The last segment of a robotic finger presses with 20 N through a soft pad, under which lies a film sensor of 8 × 11 × 0.3 mm whose lead must run back through the joint. With the end joint as datum, z toward the tip and x toward the pad, the segment turns by 66° round a knuckle of 4.6 mm radius and 10.8 mm width, whose pad side is cut back to a hub of 1.85 mm radius to make room for the segment's lever, on a 2 mm pin through two bushes 3 mm across and 2 mm long, one on each side of the knuckle. A link 2.5 mm thick in the middle plane pulls with up to 105 N on a 2 mm pin at x 3.5, z 2.3; the neighbouring fingers stand 19 mm away, centre to centre, and 1,600 tips are needed a year.

The segment is the bone behind the pad, so its pad side is cut away and its back is the finger's visible skin. Milled 7075, anodised, keeps it light at the far end of the finger and stiff in its thin ears.

A square socket, whose back and roof stand 4.75 mm from the pin's axis, rolls over the knuckle with 0.15 mm of clearance, so the joint looks closed in every pose. The ears stand 11 mm apart and are about 2 mm thick, which gives each bush its full length.

The pad's seat slopes from x 3.8 near the joint to x −2.3 at the end. That leaves the rubber a deep, rounded front, and the sensor a flat bed. A slot 2.6 mm wide, up to z 14, lets in the link and brings the lead to the film.

The outline is a rounded oval 15.2 mm wide that closes 26.2 mm from the joint.

The model, in build123d:

```python
"""Finger tip."""

from collections import namedtuple
from math import acos, asin, atan2, cos, dist, pi, radians, sin, sqrt, tan
from build123d import *

PIN_PRESS = 0.01
PIN_SEAT = 2  # the smallest reamer, so the hinges take oversize pins
PIN = PIN_SEAT + PIN_PRESS
PLAY = 0.02  # between an ear's round and the hollow beside it; the joint's pins are greased
SIDE_PLAY = 0.1  # between a lug and its fork, each side
FORK_GAP = 2.6
LINK_EYE = 1.85
BUSH_D = 3
Hinge = namedtuple("Hinge", "lever knuckle tongue ear lip brim")
TIP_HINGE = Hinge((4.2, 56), 4.6, 5.4, 3.2, 0.2, -1.6)
HOOD_GAP = 0.15
CUTTER_R = 1.55
SEAM = 0.3
CORE_X = 6.8
TIP_ROWS = [(-3.5, -5.8, 9.4, 7.6, 4.5), (2, -5.8, 9.7, 7.6, 4.2), (7, -5.6, 9.7, 7.5, 3.4), (12.5, -5.3, 8.8, 7.3, 2.8),
            (18, -5, 6.8, 6.7, 2.5), (22.5, -4.6, 4, 5.4, 2.3), (25, -4, 1.6, 3.7, 2.1), (26.2, -2.8, -0.8, 1.4, 2)]
TIP_SEAT = [(11, 5.6), (3.8, 8, 2.2), (-2.3, 26.5)]  # the line between a tip and its pad
TIP_SLOT_Z = 14


def polar(radius, angle, start=(0, 0)):
    return start[0] + radius * sin(radians(angle)), start[1] + radius * cos(radians(angle))


def joined(bends):
    """A face from (start, middle, end) arcs and (point,) corners, with lines between them."""
    edges = []
    for bend, following in zip(bends, bends[1:] + bends[:1]):
        if len(bend) == 3:
            edges.append(Edge.make_three_point_arc(*bend))
        if (bend[-1] - following[0]).length > 1e-6:
            edges.append(Edge.make_line(bend[-1], following[0]))
    return Face(Wire(edges))


def outline(*corners):
    """A polygon; a third number rounds that corner."""
    points, bends = [Vector(c[0], c[1]) for c in corners], []
    for k, (corner, p) in enumerate(zip(corners, points)):
        if len(corner) == 2 or not corner[2]:
            bends.append((p,))
            continue
        u, v = (points[k - 1] - p).normalized(), (points[(k + 1) % len(points)] - p).normalized()
        half, r = acos(u.dot(v)) / 2, corner[2]
        bends.append((p + u * (r / tan(half)), p + (u + v).normalized() * (r / sin(half) - r), p + v * (r / tan(half))))
    return joined(bends)


def both_sides(*corners):
    """A polygon that is symmetric about its first axis."""
    return outline(*corners, *[(c[0], -c[1], *c[2:]) for c in reversed(corners)])


def oblong(u0, u1, v0, v1, r=0):
    return outline((u0, v0, r), (u1, v0, r), (u1, v1, r), (u0, v1, r))


def disc(centre, r):
    return Face(Wire.make_circle(r, Plane((*centre, 0))))


def lever(*hubs):
    """The outline laid anticlockwise round hubs (u, v, radius); a negative radius is a hollow, 0 a corner."""
    normals = [atan2(b[1] - a[1], b[0] - a[0]) - pi / 2 + asin((a[2] - b[2]) / dist(a[:2], b[:2])) for a, b in zip(hubs, hubs[1:] + hubs[:1])]
    bends = []
    for k, (u, v, r) in enumerate(hubs):
        start = normals[k - 1]
        sweep = (normals[k] - start) % (2 * pi) if r > 0 else -((start - normals[k]) % (2 * pi))
        bends.append(tuple(Vector(u + r * cos(start + sweep * t), v + r * sin(start + sweep * t)) for t in ((0, 0.5, 1) if r else (0,))))
    return joined(bends)


def ring_through(points):
    return Face(Wire([Edge.make_spline([Vector(p) for p in points], periodic=True, parameters=list(range(len(points) + 1)))]))


def oval(z, back, front, half, fullness, inset=0):
    """A section of the fingertip."""
    a, b, points = (front - back) / 2 - inset, half - inset, []
    for k in range(24):
        c, s = -cos(k * pi / 12), -sin(k * pi / 12)
        r = (abs(c) ** fullness + abs(s) ** fullness) ** (-1 / fullness)
        points.append(((front + back) / 2 + a * r * c, b * r * s, z))
    return ring_through(points)


ADD, CUT, KEEP = Mode.ADD, Mode.SUBTRACT, Mode.INTERSECT
X, Y, Z = Vector(1, 0, 0), Vector(0, 1, 0), Vector(0, 0, 1)
FAR = 60  # well outside a piece


def along_x(sketch, a, b, mode=ADD):
    """Extrudes a sketch in (y, z)."""
    extrude(Plane.YZ.offset(a) * sketch, b - a, dir=X, mode=mode)


def along_y(sketch, a, b, mode=ADD):
    """Extrudes a sketch in (x, z)."""
    extrude(Plane.XZ.offset(-a) * sketch, b - a, dir=Y, mode=mode)


def along_z(sketch, a, b, mode=ADD):
    extrude(Plane.XY.offset(a) * sketch, b - a, dir=Z, mode=mode)


def cross_hole(point, d):
    along_y(disc(point, d / 2), -FAR, FAR, CUT)


def mitre(hinge, x):
    """How far from a hinge both segments stop short, at x toward the pads, so that it can close."""
    return x / tan(radians(hinge.lever[1])) + SEAM


def ear_root(hinge, z=0):
    """The middle of the round between an ear and the seam across the back."""
    drop = hinge.lip - SEAM + CUTTER_R
    return -sqrt((hinge.ear + CUTTER_R + PLAY) ** 2 - drop**2), z - drop


def fork_end(hinge, pin_d=PIN):
    """Shapes a segment's near end into a socket for the knuckle, with the lever by which a link pulls it."""
    pin, gap, deep = polar(*hinge.lever), hinge.tongue + SIDE_PLAY, hinge.knuckle + HOOD_GAP
    face = pin[0] - LINK_EYE
    along_y(lever((0, 0, hinge.ear), (*pin, LINK_EYE), (CORE_X - 0.5, mitre(hinge, CORE_X - 0.5), 0), (12, mitre(hinge, 12), 0), (12, FAR, 0),
                  (-12, FAR, 0), (-12, SEAM - hinge.lip, 0), (*ear_root(hinge), -CUTTER_R)), -FAR, FAR, KEEP)
    along_z(both_sides((face, gap, CUTTER_R), (-deep, gap, CUTTER_R)), -FAR, deep, CUT)
    along_y(lever((0, -6, 0), (12, -6, 0), (12, pin[1] - LINK_EYE, 0), (*pin, -LINK_EYE), (face - 0.02, pin[1], 0), (0, pin[1], 0)), -gap, gap, CUT)
    cross_hole(pin, pin_d - PIN_PRESS)


def pad_side(seat):
    return outline(*seat, (seat[-1][0], FAR), (FAR, FAR), (FAR, seat[0][1]))


rows = TIP_ROWS
seat = TIP_SEAT
hinge = TIP_HINGE

with BuildPart() as tip:
    loft([oval(*row) for row in rows])
    along_y(pad_side(seat), -FAR, FAR, CUT)
    fork_end(hinge)
    along_x(oblong(-FORK_GAP / 2, FORK_GAP / 2, -FAR, TIP_SLOT_Z, 1.28), -3, FAR, CUT)  # for the cross link and the sensor's lead
    cross_hole((0, 0), BUSH_D)

result = tip.part
```
